The sheet-steel mudguard over each wheel of a plant robot ends in a free outer edge. This part closes that edge, stiffens it and catches spray.

From the wheel's centre line and the floor:
- The mudguard's top surface runs level at 282 mm for 70 mm each way, then slopes down to 246 mm at 128 mm. The steel sheet is 3.4 mm thick.
- The tyre's centre is 125 mm up and its radius is 125 mm. It turns directly below the edge and must keep at least 8 mm of air.
- People lean on this edge with up to 400 N.
- No sharp corners; outdoors, painted together with the mudguard.

200 a year.

A flat strip on edge does all three jobs. It follows the mudguard's top line exactly, so the seam is flush and easy to weld, and it hangs 22 mm down all along.

The tyre sets that depth. Under the level part the lip ends 260 mm above the floor, 10 mm over the tyre's crown at 250 mm. Along the slopes the gap is larger. Upright, the strip is far stiffer against a downward lean than the flat sheet that it borders, so 1.9 mm is thick enough.

It is laser-cut from DC01 sheet, which welds well to the steel mudguard and takes the same paint. No fold is needed, because the bends of the outline lie in the sheet's own plane. All corners of the outline have a 2 mm radius. They alone would leave the long edges, on which the hands lean with up to 400 N, as square as the laser cuts them. So the edges of both faces are rounded to 0.5 mm all round, in an edge-rounding machine before welding, and 0.9 mm of the thickness stays flat between them. Along the seam this leaves a groove 0.5 mm deep, which the weld fills.

CAD program (CadQuery, mm):

```python
"""Mudguard lip, drawn lying flat: x counts from the wheel's centre line, y is the height above the floor, z the thickness."""

from math import atan2, cos, sin, tan
import cadquery as cq

T19 = 1.9
GUARD_TOP = 282
GUARD_FLAT = 70
GUARD_TIP = 128
GUARD_DROP = 36
GUARD_LIP = 22
EDGE_ROUND = 0.5  # hands lean on the long edges

GUARD_LINE = [(GUARD_TIP, GUARD_TOP - GUARD_DROP), (GUARD_FLAT, GUARD_TOP), (-GUARD_FLAT, GUARD_TOP), (-GUARD_TIP, GUARD_TOP - GUARD_DROP)]

slope = atan2(GUARD_DROP, GUARD_TIP - GUARD_FLAT)
lower = [(GUARD_TIP - GUARD_LIP * sin(slope), GUARD_TOP - GUARD_DROP - GUARD_LIP * cos(slope)), (GUARD_FLAT - GUARD_LIP * tan(slope / 2), GUARD_TOP - GUARD_LIP)]

result = (
    cq.Workplane("XY")
    .polyline([*GUARD_LINE, *[(-u, v) for u, v in lower], *reversed(lower)])
    .close()
    .extrude(T19)
    .edges("|Z")
    .fillet(2)
    .faces("|Z")
    .edges()
    .fillet(EDGE_ROUND)  # all round both faces; the weld fills the groove at the seam
)
```
